- Stops a drone's battery pack from creeping forward on the top plate.
- Datum: the plate's upper face, with y = 0 at the pack's front face and forward positive.
- The pack weighs 1.4 kg. Its underside is 3 mm above the plate, and its lower front edge is rounded at 2 mm. Straps hold it down.
- At 2 g the push is about 27 N, shared with the straps.
- A cable tie 3.6 mm wide goes round plate and part at y = 4 mm, as a second hold besides adhesive. It must not slip off or be cut.
- Room: forward to y = 25 mm, and 16 mm to each side of the middle, where screw heads begin.
- Outdoors, with knocks from pack changes. 10,000 a year.

A soft block won't cut the pack's sleeve, so I use EPDM. Sheet cut on a die would have sharp edges and no groove, so the block is pressed in a mould that parts at half its height.

It is 25.5 mm wide and 19 mm long, inside the room between the screw heads. At 4.6 mm high it stands 1.6 mm above the pack's underside. The pack's rounded lower edge meets the block's rounded upper edge after about 0.6 mm of creep. That contact slopes, so the block works only while the straps hold the pack down.

The tie lies in a groove 4.4 mm wide and 0.6 mm deep, which keeps it in place. The edges are rounded at 1.6 mm, but the groove cuts off the top of that round, so its floor ends at each side in a corner that turns by about 51°. The tie bends over that corner, which is soft rubber and yields without cutting it. The upright corners are rounded at 4.5 mm.

The model, in FreeCAD:

```python
"""Nose pad. A rubber block on the top plate, against which the pack's nose stands. Its tie lies in a shallow groove.
The plate's upper face is z = 0. Unlike in the brief, the pack's front face is at y = -77.5, and forward is -y."""

import FreeCAD as App
import Part
from FreeCAD import Vector

NOSE_PAD, NOSE_PAD_RADII, NOSE_PAD_GROOVE = (25.5, 19, 4.6), (4.5, 1.6), 0.6  # its corners and its edges are round
TIE_W = 3.6
NOSE_TIE_Y = -81.5
PACK_FRONT = -77.5

(width, length, high), (corner, edge) = NOSE_PAD, NOSE_PAD_RADII
pad = Part.makeBox(width, length, high, Vector(-width / 2, PACK_FRONT - length, 0))
pad = pad.makeFillet(corner, [e for e in pad.Edges if abs(e.CenterOfMass.z - high / 2) < 0.01])
pad = pad.makeFillet(edge, [e for e in pad.Edges if abs(e.CenterOfMass.z - high / 2) > 0.01])

groove_w = TIE_W + 0.8
groove = Part.makeBox(2 * width, groove_w, high, Vector(-width, NOSE_TIE_Y - groove_w / 2, high - NOSE_PAD_GROOVE))
groove = groove.makeFillet(0.4, [e for e in groove.Edges if abs(e.CenterOfMass.x) < 0.01])
pad = pad.cut(groove)

result = pad
Part.show(result)
```
